- Purpose: receive a Ø6 mm power pin and pass 120 A into a copper lug.
- Datum: the sleeve's mouth; depths run back along the pin axis.
- Contact spring to house: a ring Ø7.08 free, 11 mm long, of 0.25 mm strip. It is curled small to go in through the mouth and must not come out with the pin.
- Lug: palm from 11.9 to 17.3 deep, with a Ø8.5 eye. On the near side a Ø11 counterbore, 0.6 deep, ends in a 118° cone; on the far side there is a 0.5 mm countersink.
- Insulation: a plastic nose Ø10.7 is moulded round the sleeve, with at least 0.9 mm of wall. A Ø9.2 seal groove in the nose ends level with the mouth.
- Molten plastic must not get into the socket from behind.
- Fault current 3 kA for 20 ms; up to 110 °C.
- 200,000 a year.

Every working face is round about one axis, so the sleeve is turned from copper ETP bar in two set-ups and silvered.

- The bore is Ø6.1 and guides the pin both before and behind the spring, with 0.05 mm play a side.
- The spring sits in a Ø7 recess from 3 to 14.2 mm deep. That gives it 0.2 mm of end play, and the shoulders hold it against the pin's pull.
- Outside Ø8.7 leaves 0.85 mm of copper over the recess ahead of the lug, 21 mm² in all, and 1.0 mm of plastic in the nose.
- The first 2 mm taper to Ø7.2 at the mouth. Without this taper only 0.25 mm of plastic would remain at the seal groove's corner.
- The bore is blind, which keeps the melt out. The drill point can stay.
- A Ø8.54 knurled tenon presses into the eye, up to a Ø10.4 shoulder with a matching cone. The thin rim at the far end is staked into the countersink.

The model, in CadQuery:

```python
"""Socket sleeve. Mouth at z = 0. The crown spring snaps into the recess; the far rim is staked into the lug."""

from math import radians, tan
import cadquery as cq

PALM_FRONT = 0.9
PALM_BACK = 6.3
EYE_D = 8.5
SPOTFACE_D, SPOTFACE_DEPTH, SPOTFACE_CONE = 11, 0.6, 118  # seats the sleeve's shoulder
DRILL_POINT = 140
SLEEVE_Y, SLEEVE_BORE, SLEEVE_CHAMFER = -11, 6.1, 0.15
SLEEVE_D, SLEEVE_DRILL, SLEEVE_DEPTH, NECK_D, NECK_L, SHOULDER_D = 8.7, 5.8, 15, 7.2, 2, 10.4
SHOULDER_L, SLEEVE_L = PALM_FRONT - SLEEVE_Y, PALM_BACK - SLEEVE_Y
TENON_D = EYE_D + 0.04  # press fit with a straight knurl, whose teeth cut into the eye and carry the current
RECESS_D, RECESS_START, RECESS_END = 7, 3, 14.2
RIM_BORE, RIM_DEPTH, RIM_FLARE = 7, 0.7, 0.5


def drill_tip(d):
    return d / 2 / tan(radians(DRILL_POINT / 2))


def seat_depth(d):
    """How far the lug's conical seat lies under the palm's face at this diameter."""
    return SPOTFACE_DEPTH + (SPOTFACE_D - d) / 2 / tan(radians(SPOTFACE_CONE / 2))


staked = True

body_r, tenon_r, bore_r, recess_r, rim_r = SLEEVE_D / 2, TENON_D / 2, SLEEVE_BORE / 2, RECESS_D / 2, RIM_BORE / 2
flare = RIM_FLARE if staked else 0
inside = [(bore_r + SLEEVE_CHAMFER, 0), (bore_r, -SLEEVE_CHAMFER), (bore_r, -RECESS_START), (recess_r, -RECESS_START),
          (recess_r, -RECESS_END), (bore_r, -RECESS_END), (bore_r, -SLEEVE_DEPTH), (SLEEVE_DRILL / 2, -SLEEVE_DEPTH),
          (0, -SLEEVE_DEPTH - drill_tip(SLEEVE_DRILL))]
rim = [(0, RIM_DEPTH), (rim_r, RIM_DEPTH), (rim_r, RIM_FLARE), (rim_r + flare, 0), (tenon_r + flare, 0), (tenon_r, RIM_FLARE)]
outside = [*[(d / 2, -SHOULDER_L - seat_depth(d)) for d in (TENON_D, SHOULDER_D)], (SHOULDER_D / 2, -SHOULDER_L),
           (body_r, -SHOULDER_L), (body_r, -NECK_L), (NECK_D / 2, 0)]
sleeve = (
    cq.Workplane("XZ")
    .polyline([*inside, *[(r, z - SLEEVE_L) for r, z in rim], *outside])
    .close()
    .revolve(360, (0, 0, 0), (0, 1, 0))
)

result = sleeve
```
